On a robot vacuum the right wheel's swinging arm is a gear case, and this part closes its outer side, carries the outer pivot and takes the suspension spring. From the pivot axis and the case's rim, two 3 mm gear pins stand 20.3 and 40.6 mm behind and end 1.1 mm outside the rim, the first gear ends 4.9 mm inside it, the 4.5 mm axle emerges 60.9 mm behind, screw bosses lie 4 mm behind at ±12 mm height and 78.6 mm behind at ±9 mm, and the housing's 8.3 mm pivot hole begins 4.5 mm outside. The rim's outside runs at 12.5 mm round the pivot and at 19.1 mm round the line from the first pin to the axle; the other gears end 0.3 mm inside the rim, and the bosses take 2.2 mm screws. The spring pulls rearward with a lasting 20 N, 29 mm above and 10 mm ahead of the pivot; the arm drops 26°, where it must stop on an upright edge 4 mm behind the pivot and press a switch lever just inside the rim in the last 6°; 300,000 a year.

A spring that never lets go calls for a stiff plastic that creeps little, so the cover is moulded in nylon with 30% glass. The plate is 2 mm thick, and the horn for the spring is doubled to 4 mm from 14 mm off the pivot. Just below that, its root is 8 mm wide and 2 mm thick: 20 N × 18 mm over 2 × 8² / 6 mm³ gives about 17 MPa.

The horn leans forward by 26°, so its rear flank stands upright when the arm is fully down and meets the stop flat. A 4 mm peg on its inner side presses the switch.

An 8 mm journal runs in the housing's hole. One gear pin sits in a round hole and the other in a slot 0.5 mm longer, along the line of the gears. The slot takes up moulding scatter but still holds the pin against the teeth's sideways push. A boss reaches in to 0.3 mm from the first gear. The second pin has only 1.1 mm of seat, which must be proved in a life test.

The model, in build123d:

```python
"""Right gear cover. The origin lies on the pivot axis, 16.5 mm inside the case's rim; x points to the rear, z outward and, once the part is mirrored in the last step, y down."""

import math
from build123d import *

WALL = 2
DRAFT = 0.6
GATE_RELIEF = 0.6  # room for the vestige of a gate
SLOT_PLAY = 0.5  # of two pins that locate a moulding, one lies in a slot this much longer than wide
CLEAR_S = 2.5
BOSS_S = 5
SIDES = (1, -1)  # above and below the pivot's height
MODULE = 0.7
PINION = 12
WHEEL_TEETH = 46
STAGE = MODULE * (PINION + WHEEL_TEETH) / 2
GEAR_W, PINION_W, PIN = 4, 5, 3
GATE_R = 4.3  # where the gears are gated
WHEEL_R = 35
ARM = 3 * STAGE
DROP = 26
CASE_X, CASE_H, CASE_R, CASE_NOSE = 125, 16.5, 17.4, 10.8
CASE_SCREWS = [(x, s * y) for x, y in ((4, 12), (78.6, 9)) for s in SIDES]
TRUNNION_R = 4
WELL = (105, 146, -78, 37)
HORN_W = 8
SPRING_Z = 64
HORN_HEAD, HORN_PEG, HORN_PEG_D = (-14, -7), (-10, 24.5), 4  # the horn leans forward, so that the spring's lever grows as the wheel drops


def outline(*points):
    face = Face(Wire.make_polygon(points))
    return face if face.normal_at().Z > 0 else Face(Wire.make_polygon(points[::-1]))


def disc(d, at=(0, 0)):
    return Face(Wire.make_circle(d / 2, Plane((*at, 0))))


def discs(d, places):
    return [disc(d, at) for at in places]


def polar(r, angle, about=(0, 0)):
    return about[0] + r * math.cos(math.radians(angle)), about[1] + r * math.sin(math.radians(angle))


def hull(*circles, grow=0):
    """The outline round circles (centre, radius) that are given counter-clockwise."""
    circles = [(c, r + grow) for c, r in circles]
    ways = [math.degrees(math.atan2(b[1] - a[1], b[0] - a[0]) - math.acos((r - s) / math.dist(a, b))) for (a, r), (b, s) in zip(circles, circles[1:] + circles[:1])]
    edges = []
    for k, (c, r) in enumerate(circles):
        sweep_by = (ways[k] - ways[k - 1]) % 360
        edges.append(Edge.make_three_point_arc(*(polar(r, ways[k - 1] + sweep_by * f, c) for f in (0, 0.5, 1))))
        after, s = circles[(k + 1) % len(circles)]
        edges.append(Edge.make_line(polar(r, ways[k], c), polar(s, ways[k], after)))
    return Face(Wire(edges))


def slot(a, b, width):
    return hull((a, width / 2), (b, width / 2))


def pin_slot(at, width):
    """Takes up the scatter along x between two moulded pin holes."""
    return slot((at[0] - SLOT_PLAY / 2, at[1]), (at[0] + SLOT_PLAY / 2, at[1]), width)


def round_corners(face, r, *near):
    face = face.faces()[0]
    return face.fillet_2d(r, [face.vertices().sort_by_distance((*at, 0))[0] for at in near])


def prisms(sketch, start, end, draft=DRAFT, plane=Plane.XY, r=0):
    """The sketch drawn from start to end along the plane's normal, narrowing by the draft; r rounds the edges of its end."""
    solids = []
    for face in [f for part in (sketch if isinstance(sketch, list) else [sketch]) for f in part.faces()]:
        solid = Solid.extrude(face.moved(Pos(0, 0, start)), (0, 0, end - start))
        if draft:
            solid = solid.draft([f for f in solid.faces() if abs(f.normal_at().Z) < 0.5], Plane((0, 0, start), z_dir=(0, 0, end - start)), draft)
        if r:
            solid = solid.fillet(r, solid.edges().group_by(Axis.Z)[-1 if end > start else 0])
        solids.append(solid.moved(plane.location))
    return solids


def pad(sketch, start, end, draft=DRAFT, plane=Plane.XY, r=0):
    add(prisms(sketch, start, end, draft, plane, r))


def pocket(sketch, start, end, draft=DRAFT, plane=Plane.XY, r=0):
    add(prisms(sketch, start, end, draft, plane, r), mode=Mode.SUBTRACT)


def holes(d, places, start, end, plane=Plane.XY):
    pocket(discs(d, places), start, end, 0, plane)


def case_outline(grow=0.0):
    nose = hull(((0, 0), CASE_NOSE), ((STAGE, 0), CASE_R), grow=grow)
    return (nose + slot((STAGE, 0), (ARM, 0), 2 * (CASE_R + grow))).faces()[0]


GEAR_Z = [WALL + 0.6 + k * (GEAR_W + 0.6) for k in range(3)]
GEAR_PIN_Z = -2.4
GEAR_PIN_L = 20


def horn_outline():
    """Its rear flank stands upright, on the end of the housing's slot, when the wheel hangs."""
    half, lean, top = HORN_W / 2 / math.cos(math.radians(DROP)), math.tan(math.radians(DROP)), SPRING_Z - WHEEL_R + 3.5
    front, rear = HORN_HEAD
    return round_corners(outline((half, 0), (rear, (half - rear) / lean), (rear, top), (front, top), (front, (-half - front) / lean), (-half, 0)), 3.4, (rear, top), (front, top))


def gear_cover():
    top, spring = CASE_H + WALL, SPRING_Z - WHEEL_R
    pins, pin_end = [(STAGE, 0), (2 * STAGE, 0)], GEAR_PIN_Z + GEAR_PIN_L + 0.2
    with BuildPart() as cover:
        pad([case_outline(1.75), *discs(BOSS_S, CASE_SCREWS), horn_outline()], CASE_H, top, 0)
        pad(horn_outline() - disc(28), CASE_H, CASE_H - WALL, 0)  # horn for the spring
        pad(disc(HORN_PEG_D, HORN_PEG), CASE_H, CASE_H - 8)  # presses the wheel-drop switch in the last 6 degrees
        pad(disc(6, (STAGE, 0)), CASE_H, GEAR_Z[0] + GEAR_W + PINION_W + 0.3)
        pad(disc(11), top, WELL[1] - 0.5 - CASE_X, 0)
        pad(disc(2 * TRUNNION_R), top, top + 5.5)  # the outer journal
        pocket(disc(4.5), CASE_H, top + 3.7)
        pad(discs(6, pins), top, pin_end + 1.5, 0)
        pocket([pin_slot(pins[0], PIN + 0.05), disc(PIN + 0.05, pins[1])], 0, pin_end, 0)  # the slot lies across the teeth's force
        holes(6, [(ARM, 0)], 0, top)
        holes(2 * GATE_R + 2, [(ARM, 0)], CASE_H, CASE_H + GATE_RELIEF)
        holes(CLEAR_S, CASE_SCREWS, 0, top)
        holes(2, [(HORN_HEAD[1] - 3, spring)], 0, top)
    return cover.part


with BuildPart() as cover:
    add(mirror(gear_cover(), Plane.XZ, mode=Mode.PRIVATE))

result = cover.part
```
